Two water hoses flex whenever the pressure door of a furnace swings, and this bracket anchors their fixed ends inside the cabinet, on the flat flank of a 60 mm steel post. It holds two M22 x 1.5 bulkhead unions that point forward, 45 mm from that flank and 60 mm apart, one above the other; each has a 27 mm hexagon and 26 mm of thread, which must also take a 5 mm lock nut and 12 mm of the hose's swivel nut. Since the door may need 100 N at its handle, 730 mm from the hinge, the hoses, which act 200 mm from it, can pull forward with at most 365 N together; 20 brackets are made a year.

The unions' thread limits the thickness: 26 - 5 - 12 leaves 9 mm. A 4 mm plate fits with 5 mm to spare and is still strong where it meets the post. The hoses' pull bends it there by 365 x 45 / (106 x 4² / 6) = 58 MPa, well within S235.

The plate is a flat laser-cut piece, 68 x 106 mm, welded to the post by its long straight edge. S235 matches the post and welds to it without trouble.

The two holes are 22.5 mm, a free fit for M22. The free edges lie 23 mm from the unions' axes. A 27 mm hexagon reaches 15.6 mm at its corners, so it bears wholly on the plate. On the other side, 45 mm to the post leaves room for a spanner. The two free corners are rounded by 15 mm.

CAD program (build123d, mm):

```python
"""Union plate. Welded to the front left post; it anchors the two hoses that flex with the door.

The origin is on the upper union's axis, in the plate's rear face; the post's flank is at x = -45, -y points forward and z up.
HOSE_X and HOSE_Z are the unions' places from the cabinet's left wall and from the floor.
"""

from build123d import *

SHEET = 2
POST = 60
LOCK_D = 22
HOSE_X = 107
HOSE_Z = (930, 870)
UNION_PLATE = 4
UNION_EDGE = 23
Y = Vector(0, 1, 0)
Z = Vector(0, 0, 1)
CUT = Mode.SUBTRACT
STANDING = (Align.CENTER, Align.CENTER, Align.MIN)


def holes(d, places, along, depth):
    with Locations(*(Plane(origin=p, z_dir=along) for p in places)):
        Cylinder(d / 2, depth, align=STANDING, mode=CUT)


def outline(corners):
    """A closed polygon; a third number rounds that corner."""
    with BuildSketch(mode=Mode.PRIVATE) as sketch:
        Polygon(*(c[:2] for c in corners), align=None)
        for c in corners:
            if len(c) > 2:
                fillet(sketch.vertices().sort_by_distance((c[0], c[1], 0))[0], c[2])
    return sketch.sketch


def prism(sketch, plane, start, end, mode=Mode.ADD):
    """The sketch, laid on the plane and extruded between two heights over it."""
    extrude(plane.offset(start) * sketch, end - start, dir=plane.z_dir, mode=mode)


root, low, high = SHEET + POST - HOSE_X, HOSE_Z[1] - HOSE_Z[0] - UNION_EDGE, UNION_EDGE
with BuildPart() as part:
    prism(outline([(root, low), (UNION_EDGE, low, 15), (UNION_EDGE, high, 15), (root, high)]), Plane.XZ, 0, UNION_PLATE)
    holes(LOCK_D + 0.5, [Z * (z - HOSE_Z[0]) for z in HOSE_Z], -Y, UNION_PLATE)

result = part.part
```
